Design the hand knob that locks a sliding stop on the fence of a manual tile cutter.

- It pulls the stop, 6.5 mm thick, against the fence. The fence has an M6 tapped hole through its 7 mm height, with the steel bed directly below.
- The stop has a slot 8 mm wide. The knob must bear on both sides of it and slide freely when slackened.
- A 25 N push on the stop must not shift it. Finger tightening to about 1 N·m is expected.
- With the fence turned fully to one side, a wing nut stands 31 mm from the screw's axis. Its wings sweep a radius of 15 mm and reach 10.7 mm above the stop's top face.
- Wet, gritty fingers.
- 20,000 a year.

At 1 N·m an M6 thread pulls with about 1 / (0.2 × 0.006) = 830 N, plenty against a 25 N push. The grip must give that torque in little room: 31 mm less the wing nut's 15 leaves 16 mm of radius. I make the head 30 mm across, with seven shallow flutes for wet fingers.

The head sits on a stem, from 9 to 16 mm above the stop, which leaves space for fingertips under its rim. The stem's foot is 11.4 mm across, so it bridges the 8 mm slot.

For the thread I use a standard M6 × 20 hexagon bolt with its head moulded in. The hexagon carries the torque without glue. It seats 7 mm up, so 13 mm stands out below: 6.5 mm through the stop and 6.5 mm in the fence, ending 0.5 mm short of the bed.

Phenolic, compression moulded round the bolt, is hard and does not creep under the clamp load. The top is slightly dished.

The part in CadQuery (millimetres):

```python
"""Clamp knob. A lobed knob moulded round the head of an M6 bolt."""

import math

import cadquery as cq

CLAMP_SCREW_SEAT, CLAMP_HEAD_UNDER, CLAMP_KNOB_H = 7, 9, 16


def turned(*corners):
    """The outline (radius, height) revolved about z."""
    return cq.Workplane("XZ").polyline(corners).close().revolve(360, (0, 0, 0), (0, 1, 0))


ACROSS_FLATS = {4: 7, 5: 8, 6: 10, 8: 13, 10: 16, 14: 21}


def hexagon(d, high):
    r = ACROSS_FLATS[d] / 2
    return (
        cq.Workplane("XY")
        .polygon(6, 2 * r / math.cos(math.pi / 6))
        .extrude(high)
        .intersect(turned((0, 0), (r, 0), (1.2 * r, 0.16 * r), (1.2 * r, high - 0.16 * r), (r, high), (0, high)))
    )


def shank(d, length):
    return turned((0, 0), (d / 2, 0), (d / 2, 0.6 - length), (d / 2 - 0.6, -length), (0, -length))


def hex_bolt(d, length):
    return hexagon(d, {6: 4, 8: 5.3}[d]).union(shank(d, length))


lobes = (
    cq.Sketch()
    .circle(15)
    .parray(20.5, 0, 360, 7)
    .circle(7, mode="s")
    .reset()
    .vertices()
    .fillet(3)
)

boss_outline = (
    cq.Sketch()
    .polygon([(0, 0), (5.7, 0), (6, 5), (9.5, CLAMP_HEAD_UNDER), (0, CLAMP_HEAD_UNDER), (0, 0)])
    .vertices(cq.selectors.NearestToPointSelector((6, 5, 0)))
    .fillet(2)
    .reset()
)
boss = cq.Workplane("XZ").placeSketch(boss_outline).revolve(360, (0, 0, 0), (0, 1, 0))

knob = (
    cq.Workplane("XY", origin=(0, 0, CLAMP_HEAD_UNDER))
    .placeSketch(lobes)
    .extrude(CLAMP_KNOB_H - CLAMP_HEAD_UNDER, taper=3)
    .faces(">Z")
    .edges()
    .fillet(1.2)
    .union(boss)
    .cut(turned((0, CLAMP_KNOB_H - 1), (8.5, CLAMP_KNOB_H - 1), (10.5, CLAMP_KNOB_H), (0, CLAMP_KNOB_H)))
    .cut(hex_bolt(6, 20).translate((0, 0, CLAMP_SCREW_SEAT)))
)

result = knob
```
